Two coloured eyes mark the nose of a toy quadcopter and show through windows in its thin canopy. Measured from the aircraft's centre (x sideways, y toward the tail), the right window follows the corners (9.2, −60.4), (15.4, −54.6), (19.7, −45.2), (18.3, −44.6), (13.8, −52.4) and (9.2, −57), enlarged by 0.15 mm all round; the left one mirrors it. The canopy's outer skin lies 11 to 15 mm above the body's seam there. Inside, a boss on the centre line at y = −54 ends 8.3 mm above the seam and takes a 1.4 × 4 mm tapping screw from below. The eyes should sit just under flush, and a finger mustn't push them in. 60,000 aircraft a year each need one pair.

One moulding for both eyes needs one screw and can't be fitted the wrong way round. It is injection moulded in coloured PP, so there is nothing to paint.

Each eye is a block that fills its window with 0.15 mm of play at its foot and about 0.2 mm at the skin, and ends 0.2 mm below the outer skin, so no edge stands proud. Its sides taper by half a degree to leave the mould.

A bar 22 mm long, 3.6 mm wide and 4.5 mm deep joins the eyes under the canopy. Its middle is 5.8 mm wide and runs from the screw at y = −54 to a sleeve at y = −60. Round the 1.7 mm screw hole it is 1 mm thick and bears on the boss, with the screw's head sunk below. The screw then reaches 3 mm into the boss. A bar only 1 mm thick, with a 4.8 mm ring at the screw, would let a finger push an eye in: 10 N straight down, 11.6 mm out from the ring, bends such a bar (section modulus 0.6 mm³) with 116 N·mm, which makes 193 MPa where PP yields at about 30, so the bar stays bent from about 1.5 N and gives 1.2 mm per newton before that. At 4.5 mm deep (section modulus 12 mm³) the same push makes 9 MPa, and about 20 MPa with the twist when it lands on an eye's rear tip.

A stiff bar on the screw alone isn't enough: the push tilts it with 140 N·mm, which would make 60 MPa in the 2.9 mm boss. So the sleeve, 6.5 mm long, slides over the post of the canopy's nose screw with 0.05 mm of play all round. It ends 3 mm above the seam, 0.3 mm clear of the lower shell's cup for that screw. The post is 3.5 to 3.7 mm thick there, and held by the canopy at its top and by the screw to the lower shell at its foot. It takes the tilt as two side forces of 22 N, which make about 9 MPa in it, or 32 N and 13 MPa when the push lands on an eye's rear tip. The sleeve stops the tilt at about 1°, where the boss still stays below 30 MPa. Pressed in its middle, an eye then gives less than 1 mm under 10 N, 0.2 mm of it play, and springs back. Bar, sleeve and deeper eyes add about half a gram, and any sink marks in the thick bar lie out of sight.

CAD program (build123d, mm):

```python
"""Eyes. Both eyes on a bar, which is screwed in behind the canopy's windows and steadied by the nose screw's post."""

import functools
import math
from bisect import bisect
from itertools import accumulate
from build123d import *

EGG_Y, EGG_W, NOSE_Y, TAIL_Y, PLAN_FULLNESS = -8, 62, -69, 59, (1.9, 3.6)
CANOPY_H, CANOPY_PROFILE, CANOPY_SECTION = 26.5, (1.8, 2.25), (2.4, 4)
BELLY_H, BELLY_PROFILE, BELLY_SECTION = 14.6, (2.8, 3.6), (2.8, 2.6)
EYE = [(9.2, -60.4), (15.4, -54.6), (19.7, -45.2), (18.3, -44.6), (13.8, -52.4), (9.2, -57)]
EYE_BAR_Y, EYE_BAR_Z, EYE_BAR_T = -54, 7.3, 1
EYE_UNDER, EYE_BAR_H, EYE_BAR_MID = 5, 4.5, 5.8  # underside of eyes and bar, the bar's depth, and its width between screw and post
POST_Y, SLEEVE_END, SLEEVE_BORE = -60, 3, 3.62  # the sleeve ends 0.3 above the lower shell's screw cup; its bore widens upward with the post
SMALL_CLEAR_D = 1.7
HEAD_ROOM_D, BOSS_ROOM_D = 3.6, 3.3
UP = (Align.CENTER, Align.CENTER, Align.MIN)


def tan(degrees):
    return math.tan(math.radians(degrees))


def arch(y, half, high, n, foot, side):
    """A section of the fuselage: a superellipse of fullness n that stands on z = foot."""
    turns = [k * math.pi / 200 for k in range(201)]
    rises = [abs(math.sin(t)) ** (2 / n) if 0 < k < 200 else 0 for k, t in enumerate(turns)]
    lean = high * tan(2)
    fine = [Vector((half - min(lean, half / 2) * r) * math.copysign(abs(math.cos(t)) ** (2 / n), math.cos(t)), y, foot + side * high * r) for t, r in zip(turns, rises)]
    run = [0, *accumulate((b - a).length for a, b in zip(fine, fine[1:]))]
    spots = [(bisect(run, s := run[-1] * k / 12) - 1, s) for k in range(1, 12)]
    points = [fine[0], *(fine[i] + (fine[i + 1] - fine[i]) * ((s - run[i]) / (run[i + 1] - run[i])) for i, s in spots), fine[-1]]
    ways = [Vector(-lean, 0, way * side * high).normalized() * (run[-1] / 12) for way in (1, -1)]
    return Wire([Edge.make_spline(points, ways, parameters=list(range(13)), scale=False), Edge.make_line(fine[-1], fine[0])])


def stations(depth):
    """Along the fuselage, so deep under its skin: the share of the way to nose or tail, y, and half the width."""
    for k in range(-14, 15):
        along, rear = math.sin(math.radians(6.1 * k)), k > 0
        length = (TAIL_Y - EGG_Y if rear else EGG_Y - NOSE_Y) - depth
        yield along, EGG_Y + length * along, (EGG_W / 2 - depth) * math.sqrt(1 - abs(along) ** PLAN_FULLNESS[rear])


@functools.cache
def fuselage(side, depth):
    """The canopy (side 1) or the belly (side -1), so deep under its skin. It reaches 1 past the seam."""
    height, profile, section = (CANOPY_H, CANOPY_PROFILE, CANOPY_SECTION) if side > 0 else (BELLY_H, BELLY_PROFILE, BELLY_SECTION)
    past, arches = 1 + depth / 10, []
    for along, y, half in stations(depth):
        high = (height - depth) * math.sqrt(1 - abs(along) ** profile[along > 0])
        square = section[0] + (section[1] - section[0]) * ((along + 1) / 2) ** 3
        arches.append(arch(y, half, high + past, square, -side * past, side))
    return Solid.make_loft(arches)


def eye_outlines(grow, z):
    with BuildSketch(Plane.XY.offset(z)) as eyes:
        Polygon(*EYE, align=None)
        if grow:
            offset(amount=grow)
        mirror(about=Plane.YZ)
    return eyes.sketch


with BuildPart() as eyes:
    extrude(eye_outlines(0, EYE_UNDER), amount=15, taper=0.5)
    add(fuselage(1, 0.2), mode=Mode.INTERSECT)
    with BuildSketch(Plane.XY.offset(EYE_UNDER)):
        with Locations((0, (EYE_BAR_Y + POST_Y) / 2)):
            RectangleRounded(22, 3.6, 1)
            SlotCenterToCenter(EYE_BAR_Y - POST_Y, EYE_BAR_MID, rotation=90)
    extrude(amount=EYE_BAR_H)
    with Locations((0, POST_Y, SLEEVE_END)):  # sleeve, which keeps a pushed eye from tilting the bar
        Cone(EYE_BAR_MID / 2 - 0.2, EYE_BAR_MID / 2 - 0.1, EYE_UNDER - SLEEVE_END, align=UP)
        sleeve_l = EYE_UNDER + EYE_BAR_H - SLEEVE_END
        Cone(SLEEVE_BORE / 2, SLEEVE_BORE / 2 + sleeve_l * tan(0.6), sleeve_l, align=UP, mode=Mode.SUBTRACT)
    with Locations((0, EYE_BAR_Y, EYE_UNDER)):  # room for the screw's head, and its hole
        Cylinder(HEAD_ROOM_D / 2, EYE_BAR_Z - EYE_UNDER, align=UP, mode=Mode.SUBTRACT)
        Cylinder(SMALL_CLEAR_D / 2, EYE_BAR_H, align=UP, mode=Mode.SUBTRACT)
    with Locations((0, EYE_BAR_Y, EYE_BAR_Z + EYE_BAR_T)):  # room for the canopy's boss
        Cylinder(BOSS_ROOM_D / 2, EYE_BAR_H, align=UP, mode=Mode.SUBTRACT)

result = eyes.part
```
